Design the back half of a robot's head cover. It closes the head behind the neck post and comes off often for access.

Origin: the lower of two M4 threads in the post's back face; the second is 71 mm above it.

- The front half of the head ends 4.2 mm ahead of the post's back face. The outside must run on from its edge, which is 59 mm wide at 59 below the origin, 92 at 41 below, 115 at 7 below, and 129 from 33 to 73 above. It then closes in a dome 126 above.
- Stay within 80 mm behind the post, so that the head keeps clear of the floor when the robot lies on its back.
- The bottom stays open for the neck.
- The post stands between the cover's sides. It is 8 mm thick, and its threads go right through. It is 46 wide up to 27 below the origin, 56 from 3 to 33 above, and narrows to 20 at its top, 83 above.
- Screws are driven from behind with a long key.
- Load: handling and light knocks, indoors. The surface is gloss black.
- Two a year.

A double-curved shell at two a year rules out a mould, so it is printed in PA12 powder and painted. The wall is 2.5 mm throughout, enough for knocks and handling.

The outside follows the same curves as the front half and closes in a dome. It bulges to about 72 mm behind the post, inside the 80 mm allowed. A seam of 0.4 mm is left to the front half, so that paint and print error don't hold the two apart.

Two pillars, 11.5 mm across, grow from the inside of the back wall to the post's face. Each is hollow: an M4 × 10 screw drops down a 7.5 mm well and clamps only the last 4 mm of plastic. That avoids screws as long as the head is deep, and the shell can't be drawn inward as they are tightened. The pillars also carry a push on the back of the head straight to the post. The open bottom lets the loose powder out.

CAD program (FreeCAD, mm):

```python
"""Skull shell. The brief's origin lies at x = 0, y = 54, z = 567; z is up and y runs backward."""

import math
import FreeCAD as App
import Part
from FreeCAD import Vector

PLATE = 8
CLEARANCE = 4.5
WELL = 7.5
GRIP = 4
NECK_Y, NECK_TOP = 46, 650
WALL, PANEL_GAP, SEAM = 2.5, 1, 0.4
UNDER = WALL + PANEL_GAP  # how far this shell lies inside HEAD_SKIN, the outside of the white panels on the head's front half
HEAD_SKIN = ((508, -34, 34, -30, 72, 2.5, 44), (526, -50, 50, -45, 88, 2.6, 44), (560, -61, 61, -51, 112, 2.7, 44),
             (600, -68, 68, -52, 128, 2.8, 44), (640, -68, 68, -47, 130, 2.8, 44), (697, -67, 67, -36, 126, 2.8, 44))
HEAD_TOP = 48
VISOR_Z = 587
Y = Vector(0, 1, 0)


def rod(d, y0, y1, point):
    """A cylinder along y, from y0 to y1 as measured from the point."""
    return Part.makeCylinder(d / 2, y1 - y0, point + Y * y0, Y)


def running(lengths):
    """The running totals of the lengths, from 0."""
    totals = [0]
    for length in lengths:
        totals.append(totals[-1] + length)
    return totals


def span(starts, s):
    """The index of the step that holds s."""
    return max(i for i, start in enumerate(starts[:-1]) if start <= s)


def spline(points, first_way, last_way):
    """The C2 cubic through the points at parameters 0, 1, 2..., with these exact end derivatives."""
    count = len(points)
    second = points[0] + first_way / 3
    weights = [(3, 7, 2)] + [(2, 8, 2)] * (count - 4) + [(2, 7, 3)]
    values, factors = [second], [0]
    for (a, b, c), point in zip(weights, points[1:-1]):
        pivot = b - a * factors[-1]
        values.append((point * 12 - values[-1] * a) / pivot)
        factors.append(c / pivot)
    poles = [points[-1], points[-1] - last_way / 3]
    for value, factor in zip(values[:0:-1], factors[:0:-1]):
        poles.append(value - poles[-1] * factor)
    poles += [second, points[0]]
    curve = Part.BSplineCurve()
    curve.buildFromPolesMultsKnots(poles[::-1], [4] + [1] * (count - 2) + [4], [float(k) for k in range(count)], False, 3)
    return curve.toShape()


def section(z, x0, x1, y0, y1, n, mid):
    """One row's outline: two super-elliptic arcs that meet on the widest line."""
    x, half, arcs = (x0 + x1) / 2, (x1 - x0) / 2, []
    for depth in (y1 - mid, y0 - mid):
        turns = [k * math.pi / 200 for k in range(201)]
        fine = [Vector(x + half * math.copysign(abs(math.cos(t)) ** (2 / n), math.cos(t)),
                       mid + depth * round(math.sin(t), 12) ** (2 / n), z) for t in turns]
        run = running([(b - a).Length for a, b in zip(fine, fine[1:])])
        points = [fine[0]]
        for k in range(1, 12):
            s = run[-1] * k / 12
            i = span(run, s)
            points.append(fine[i] + (fine[i + 1] - fine[i]) * ((s - run[i]) / (run[i + 1] - run[i])))
        points.append(fine[-1])
        way = Y * math.copysign(run[-1] / 12, depth)
        arcs.append(spline(points, way, way * -1))
    return Part.Wire(arcs)


def rounded_end(row, depth):
    """Rows that close an end over that depth, as a dome."""
    z, x0, x1, y0, y1, n, mid = row
    x, rows = (x0 + x1) / 2, []
    for f in (0.12, 0.2, 0.3, 0.4, 0.5, 0.6, 0.7, 0.8, 0.87, 0.93, 0.97, 0.99, 1):
        rows.append((z + depth * (1 - math.sqrt(1 - f * f)), x + (x0 - x) * f, x + (x1 - x) * f,
                     mid + (y0 - mid) * f, mid + (y1 - mid) * f, n, mid))
    return rows


def evened(rows, count):
    """Rows at even steps, on curves that pass through the given ones without overshoot."""
    steps = [math.hypot(b[0] - a[0], max(abs(v - u) for u, v in zip(a[1:5], b[1:5]))) for a, b in zip(rows, rows[1:])]
    rates = [[(v - u) / h for u, v in zip(a, b)] for a, b, h in zip(rows, rows[1:], steps)]
    slopes = [rates[0], *([2 * p * q / (p + q) if p * q > 0 else 0 for p, q in zip(a, b)] for a, b in zip(rates, rates[1:])), rates[-1]]
    starts, even = running(steps), []
    for i in range(count):
        s = i * starts[-1] / (count - 1)
        k = span(starts, s)
        t, h = (s - starts[k]) / steps[k], steps[k]
        even.append([(1 + 2 * t) * (1 - t) ** 2 * a + t * (1 - t) ** 2 * h * p + t * t * (3 - 2 * t) * b + t * t * (t - 1) * h * q
                     for a, b, p, q in zip(rows[k], rows[k + 1], slopes[k], slopes[k + 1])])
    return even


def skin(rows, inset, top):
    """The solid through the rows, less the inset all round, with a dome of that depth on top. The further in, the further it runs past the open bottom."""
    def slope(k, i):
        a, b = rows[max(k - 1, 0)], rows[min(k + 1, len(rows) - 1)]
        return (b[i] - a[i]) / (b[0] - a[0])

    laid = [(r[0], *(r[i] + inset * math.hypot(1, slope(k, i)) * (1 if i % 2 else -1) for i in range(1, 5)), *r[5:])
            for k, r in enumerate(rows)]
    first, last = laid[0], laid[-1]
    first = (first[0] - 0.2 * inset, *first[1:])
    last = (last[0] - inset, *last[1:])
    laid = [first, *laid[1:-1], *rounded_end(last, inset - top)[::-1]]
    return Part.makeLoft([section(*row) for row in evened(laid, 24)], True, False, False, 8)


def posts(points, reach=150):
    """Pillars in a cover that stand on what its screws go into."""
    return [rod(WELL + 4, -GRIP, reach, point) for point in points]


def holes(points, sink=150):
    """Clearance holes, with their counterbores."""
    tools = []
    for point in points:
        tools.append(rod(CLEARANCE, -GRIP, 1, point).fuse(rod(WELL, 0, sink, point)))
    return tools


SKULL_BOLTS = [Vector(0, NECK_Y + PLATE + 4, z) for z in (VISOR_Z - 20, NECK_TOP - 12)]


def head_skin(inset):
    return skin(HEAD_SKIN, inset, HEAD_TOP)


inside = head_skin(UNDER + WALL)
for post in posts(SKULL_BOLTS):
    inside = inside.cut(post)

skull = head_skin(UNDER).cut(inside)
front = NECK_Y + PLATE / 2 + SEAM / 2
skull = skull.common(Part.makeBox(200, 200 - front, 220, Vector(-100, front, 500)))
for hole in holes(SKULL_BOLTS):
    skull = skull.cut(hole)

result = skull
Part.show(result)
```
